Design the upright of a bench stand that carries a stirrer's head.

- Datum: top face of the base, a 12 mm steel plate with an M12 × 1 threaded through-hole. There is 8 mm of free space under the plate.
- An M12 × 1 hexagon nut, 10.8 mm high, sits on the base and gives the spanner its hold.
- A clamp 32 mm high grips the upright in a V-seat for rods of 12 to 16 mm, pressed by an M8 screw.
- The clamp's middle is normally 541 mm above the datum. It must move 180 mm up and 250 mm down, and slide off over the top.
- The head weighs 27 N and hangs 113 mm to one side: 3.1 N m. Its arm can be drawn out another 185 mm in the clamp: 298 mm and 8.0 N m.
- It should sag little, as the stirrer's shaft must stay upright.
- Wet laboratory, wiped with isopropyl alcohol. 3,000 a year.

Stiffness picks the diameter. With the clamp at its highest, 721 mm up, and the arm drawn right out, 8.0 N m moves a 16 mm steel rod by 8,000 × 721² / (2 × 193,000 × 3,217) = 3.3 mm and leans the head by 0.5°. With the arm pushed in, 3.1 N m moves it 1.3 mm. A 12 mm rod would move about 11 mm and 4 mm, so I take the largest that the seat accepts.

It is turned from stainless 304 bar and polished, so the clamp slides easily and nothing rusts. The 790 mm above the shoulder leaves room over the highest clamp position, and a 1 mm chamfer leads the clamp on.

The foot is an M12 × 1 stud 23.5 mm long: 10.8 mm for the nut, 12 mm for the base and 0.7 mm over. The nut is drawn against the shoulder and bonded there with threadlocker; otherwise the spanner would unscrew it from the shoulder instead of turning the column into the base. Between thread and shoulder lies a relief of 10.6 mm diameter with 0.6 mm radii, where the head's weight causes at most 8,000 / 117 = 68 MPa, a third of the steel's yield strength.

The model, in CadQuery:

```python
"""Column. Its origin is in the shoulder, 10.8 mm above the top face of the base; Z points up."""

import cadquery as cq

COLUMN_D = 16
COLUMN_L = 790
STUD_D = 12
STUD_L = 23.5
STUD_RELIEF_D = 10.6
STUD_RELIEF = 3
RELIEF_R, RELIEF_RAMP = 0.6, 1.2  # thread relief as DIN 76

r, stud, relief = COLUMN_D / 2, STUD_D / 2, STUD_RELIEF_D / 2

profile = [
    (0, -STUD_L),
    (stud - 0.7, -STUD_L),
    (stud, 0.7 - STUD_L),
    (stud, -STUD_RELIEF),
    (relief, RELIEF_RAMP - STUD_RELIEF),
    (relief, 0),
    (r - 0.5, 0),
    (r, 0.5),
    (r, COLUMN_L - 1),
    (r - 1, COLUMN_L),
    (0, COLUMN_L),
]

result = (
    cq.Workplane("XZ")
    .polyline(profile)
    .close()
    .revolve(360, (0, 0, 0), (0, 1, 0))
    # both ends of the relief groove
    .edges("%CIRCLE")
    .filter(lambda e: e.radius() < stud - 0.1 and e.Center().z > -STUD_RELIEF)
    .fillet(RELIEF_R)
)
```
